After a clerk slides the left paper tractor to the form's width, one finger should lock it there. Aim for 10 N of hold along the shaft.

Datum: the 6 mm guide shaft's centre, and the belt's centre plane; x outward, y toward the printer, z up. The lever turns in the tractor's plate, in a bore of 12.28 mm from x 7.2 to 14.6, whose centre lies 1 mm below the shaft's. The shaft passes right through it. The grip is a rubber sleeve, 6.5 x 10 x 3, round the shaft.

Inboard, a wheel turns up to x 2.5, on a fixed axle that ends at x 2.7. The plate's wall is at x 7.2 to 9, with a curved slot 5.4 wide, 11 mm from the bore's centre, which allows 50° of swing: on the printer's side, from 18° above level to 32° below. The finger must reach the lever from outside, at about x 18. A rough hand pushes with 50 N. 3,000 a year.

The bore's centre is off the shaft by 1 mm, and that offset does the locking. The sleeve's seat is also 1 mm off the lever's journal. Pressed down, the two offsets cancel and the sleeve lies true round the shaft. Raised through 50°, the sleeve's centre moves 0.85 mm off the shaft's. Its 9.7 seat presses the 10 mm sleeve in, which leaves about 0.1 of clearance. The lever's play in its bore and the plate's on the shaft take up about 0.1 each, so the rubber is squeezed by about 0.55. I estimate 12 N of hold, to be tested.

Acetal slides well in the plate's bore, so the lever is moulded in it. The journal is 12.1, and the way through it is wide enough for the shaft in every position.

The arm lies inside the plate, from x 2.85 to 7.05, clear of the wheel and its axle. From it a 5 mm peg passes out through the slot to x 18.5, where the finger pushes. At 50 N on its end, bending at the plate's face is about 40 MPa, which acetal carries.

The model, in build123d:

```python
"""Left lock lever. Its rubber sleeve is off the journal's centre: raised, it squeezes the guide shaft; pressed down, it lies true and lets go.

It is drawn raised. The origin is in the belt's centre plane, midway between the tractor's two shafts: the guide shaft's centre is at y -19.05, z 0. The left part is mirrored at the end, so its outward is -x.
"""

import math
from build123d import *

WIDTH = 384
DRAFT = 0.6
PIN_PITCH, BELT_PINS, SPROCKET_PINS = 12.7, 10, 4  # pitch of the forms' holes, pins on the belt, and pins once round its wheel; they set how far apart the tractor's two shafts lie
WHEELS = (BELT_PINS - SPROCKET_PINS) * PIN_PITCH / 4
GUIDE_D = 6
OUTER_X = 9
BELT_GAP = 2.7
TRACTOR_WALL = 1.8
GUIDE_BOSS_X = (14.6, 17.8)
LID_X = (-15, 18.5)
LOCK_AT, LOCK_SWING, LOCK_THROW, LOCK_ARM, LOCK_PEG, LOCK_JOURNAL, LOCK_SLEEVE = 18, 50, 1, 11, 5, 12, (6.5, 10, 3)


def polar(centre, radius, degrees):
    return (centre[0] + radius * math.cos(math.radians(degrees)), centre[1] + radius * math.sin(math.radians(degrees)))


def bearing(a, b):
    return math.degrees(math.atan2(b[1] - a[1], b[0] - a[0]))


LOCK_AXIS = (-WHEELS, -LOCK_THROW)
LOCK_BORE, LOCK_FACE, LOCK_END = polar(LOCK_AXIS, LOCK_THROW, 90 + LOCK_SWING), BELT_GAP + 0.15, GUIDE_BOSS_X[0] - 0.3


def at_x(x):
    """Sketch plane with y to the right and z up; it faces +x."""
    return Plane.YZ.offset(x)


def rect(u0, u1, v0, v1, r=0):
    with BuildSketch() as sketch:
        with Locations(((u0 + u1) / 2, (v0 + v1) / 2)):
            if r:
                RectangleRounded(abs(u1 - u0), abs(v1 - v0), r)
            else:
                Rectangle(abs(u1 - u0), abs(v1 - v0))
    return sketch.sketch


def window(centre, w, h, r=0):
    return rect(centre[0] - w / 2, centre[0] + w / 2, centre[1] - h / 2, centre[1] + h / 2, r)


def discs(d, *centres):
    with BuildSketch() as sketch:
        with Locations(*(centres or [(0, 0)])):
            Circle(d / 2)
    return sketch.sketch


def obround(a, b, w):
    with BuildSketch() as sketch:
        with Locations(((a[0] + b[0]) / 2, (a[1] + b[1]) / 2)):
            SlotCenterToCenter(math.dist(a, b), w, rotation=bearing(a, b))
    return sketch.sketch


def prism(plane, sketch, depth, draft=0, root=0, end=0):
    """The sketch drawn out from the plane, backward if depth is negative, narrowing by the draft; root and end are radii."""
    with BuildPart() as body:
        extrude(sketch, abs(depth), dir=(0, 0, 1), taper=draft)
        if end:
            fillet(body.edges().group_by(Axis.Z)[-1], end)
        if root:
            extrude(window((0, 0), 2 * WIDTH, 2 * WIDTH), -1)
            fillet([edge for wire in body.faces().filter_by_position(Axis.Z, 0, 0).sort_by(SortBy.AREA)[-1].inner_wires() for edge in wire.edges()], root)
            split(bisect_by=Plane.XY)
        if depth < 0:
            mirror(about=Plane.XY, mode=Mode.REPLACE)
    return plane * body.part


def pad(plane, sketch, depth, draft=0, mode=Mode.ADD, **radii):
    if draft or radii:
        add(prism(plane, sketch, depth, draft, **radii), mode=mode)
    else:
        extrude(plane * sketch, depth, dir=plane.z_dir, mode=mode)


def pocket(plane, sketch, depth, draft=0, **radii):
    pad(plane, sketch, depth, draft, Mode.SUBTRACT, **radii)


def hand(part, side):
    """The right-hand piece (side 1), or its mirror image."""
    return part if side > 0 else mirror(part, Plane.YZ)


side = -1

floor, peg = OUTER_X - TRACTOR_WALL - 0.15, polar(LOCK_AXIS, LOCK_ARM, LOCK_AT)
with BuildPart() as lever:
    pad(at_x(LOCK_FACE), discs(LOCK_JOURNAL + 2.6, LOCK_AXIS) + obround(LOCK_AXIS, peg, LOCK_PEG + 2), floor - LOCK_FACE, DRAFT)
    pad(at_x(floor), discs(LOCK_JOURNAL + 0.1, LOCK_AXIS), LOCK_END - floor, DRAFT)
    pad(at_x(floor), discs(LOCK_PEG, peg), LID_X[1] - floor, DRAFT)
    pocket(at_x(LOCK_FACE), discs(2, peg), LID_X[1] - 2 - LOCK_FACE, DRAFT)
    pocket(at_x(LOCK_FACE), discs(LOCK_SLEEVE[1] - 0.3, LOCK_BORE), LOCK_SLEEVE[2], DRAFT)
    pocket(at_x(LOCK_FACE), discs(GUIDE_D + 1.6, polar(LOCK_AXIS, 0.9 * LOCK_THROW, 90 + LOCK_SWING / 2)), LOCK_END - LOCK_FACE, DRAFT)

result = hand(lever.part, side)
```
